A T-shaped module in a demountable truss booth has four parallel corner members on a 127 mm square, and this is one of them. Measured from its lower end, other modules butt against it at 0 and 457.2 mm; at each end a pin of 21.45 or 21.85 mm diameter enters by 76.2 mm and is held by an M6 screw or a 6.4 mm rivet, 50.8 mm from the end, on the side that faces away from the truss's centre. Bracing rods are welded along two sides, and some copies also carry two side branches, centred at 165.1 and 292.1 mm and notched to a 12.7 mm radius. A push on the booth puts up to 650 N along the member, which is used indoors and joined afresh about 20 times a year; 800 are needed annually.

The branches' notches call for a 25.4 mm outside, and the pins call for a bore just above 21.85 mm. Drawn 6061-T6 tube, 1 in x 1/16 in, gives both from stock: its 22.2 mm bore leaves about 0.4 mm of play on the larger pin and 0.8 mm on the smaller, so nothing needs reaming. It also welds well.

Strength isn't the issue. Beside a hole the section is about 108 mm², so 650 N gives 6 MPa, low even for metal softened by welding.

The tube is sawn square to 457.2 mm, because its ends butt and set the module's length. One 6.5 mm hole goes through one wall at 50.8 mm from each end, and suits screw and rivet alike. The two holes are in line and equally far from the ends, so the tube can't be fitted the wrong way up. Drilling and deburring come before welding, while the bore is easy to reach.

The model, in FreeCAD:

```python
"""Chord 18in."""

import FreeCAD as App
import Part
from FreeCAD import Vector

INCH = 25.4
CELL = 6 * INCH
CHORD_D = INCH
CHORD_R = CHORD_D / 2
WALL = INCH / 16  # drawn tube, bought with its outside and its 7/8 in bore within 0.1
SCREW_AT = 2 * INCH  # from the seam
SCREW_HOLE = 6.5  # for a screw or a rivet

cells = 3
length = cells * CELL
holes = [SCREW_AT, cells * CELL - SCREW_AT]
hole_d = SCREW_HOLE
wall = WALL

tube = Part.makeCylinder(CHORD_R, length).cut(Part.makeCylinder(CHORD_R - wall, length))
screws = [
    Part.makeCylinder(hole_d / 2, CHORD_D, Vector(0, 0, z), Vector(1, 0, 0))
    for z in holes
]

result = tube.cut(screws)
Part.show(result)
```
